Light and electrical hum must not reach the back of a small circuit board that measures picoamps from a photodiode, and this part closes it off inside a handheld meter. The board sits on the rear of an earthed aluminium flange, 28 mm across and 7 mm long; from the flange's front face, the board's back is 8.6 mm aft, two M2 tapped holes enter the flange's rim at 2.3 mm, 90° apart, and there is 17 mm of length. Five wires, 0.8 mm thick, rise from the board 6.8 mm off the axis and must leave on the axis through a rubber grommet made for a 4 mm hole in a 1 mm panel, while a turning eyepiece passes 15.9 mm from the axis; no outside load acts on the part, and 3,000 are made a year.

A plain cup does the job if it conducts and is opaque, so I turn it from 6061-T6 aluminium; a bare plastic cup would stop light but not hum. Black anodising kills reflections but insulates, so the spots under the two screw heads and the flange's tapped holes are masked and left bare, and the M2 screws earth the cup to the flange.

The bore is 28.1 mm, a close slide over the full 7 mm of the flange, which leaves light only a long, narrow gap. With 0.95 mm of wall the outside is 30 mm, 0.9 mm clear of the eyepiece.

The cup is 15 mm long. Its end is 1 mm thick to suit the grommet, with the 4 mm hole on the axis. That leaves 5.4 mm behind the board, in which the wires bend from their pads to the middle. The five wires fill only half of the grommet's 2.5 mm bore, which would let light in, so black silicone fills the rest once the cup is screwed on. The screw holes are 2.2 mm, drilled in a jig to match the flange.

The part in CadQuery (millimetres):

```python
"""Sensor cover. z runs aft along the axis; the flange's front face lies at z = 84."""

import math

import cadquery as cq

FLANGE_Z = 84
FLANGE_D = 28
COVER_D, COVER_END, COVER_WALL, GROMMET_HOLE, COVER_SCREWS, COVER_SCREW_Z = 30, 99, 1, 4, (135, 225), 86.3  # it shuts out light and hum
COVER_OUT = [(COVER_D, FLANGE_Z), (COVER_D, COVER_END)]
COVER_IN = [(FLANGE_D + 0.1, FLANGE_Z), (FLANGE_D + 0.1, COVER_END - COVER_WALL), (GROMMET_HOLE, COVER_END - COVER_WALL), (GROMMET_HOLE, COVER_END)]


def radial(angle, radius, z):
    """A place on a ring: z points away from the axis."""
    x, y = math.cos(math.radians(angle)), math.sin(math.radians(angle))
    return cq.Plane(origin=(radius * x, radius * y, z), xDir=(0, 0, -1), normal=(x, y, 0))


def bores(body, places, d, depth):
    """Plain holes that go in from each place."""
    for place in places:
        body = body.cut(cq.Workplane(place).circle(d / 2).extrude(-depth))
    return body


def turned(outside, inside):
    """The body of revolution between two outlines."""
    return (
        cq.Workplane("XZ")
        .polyline([(d / 2, z) for d, z in [*outside, *inside[::-1]]])
        .close()
        .revolve(360, (0, 0, 0), (0, 1, 0))
    )


cover = turned(COVER_OUT, COVER_IN)
cover = bores(cover, [radial(angle, COVER_D / 2, COVER_SCREW_Z) for angle in COVER_SCREWS], 2.2, 2)

result = cover
```
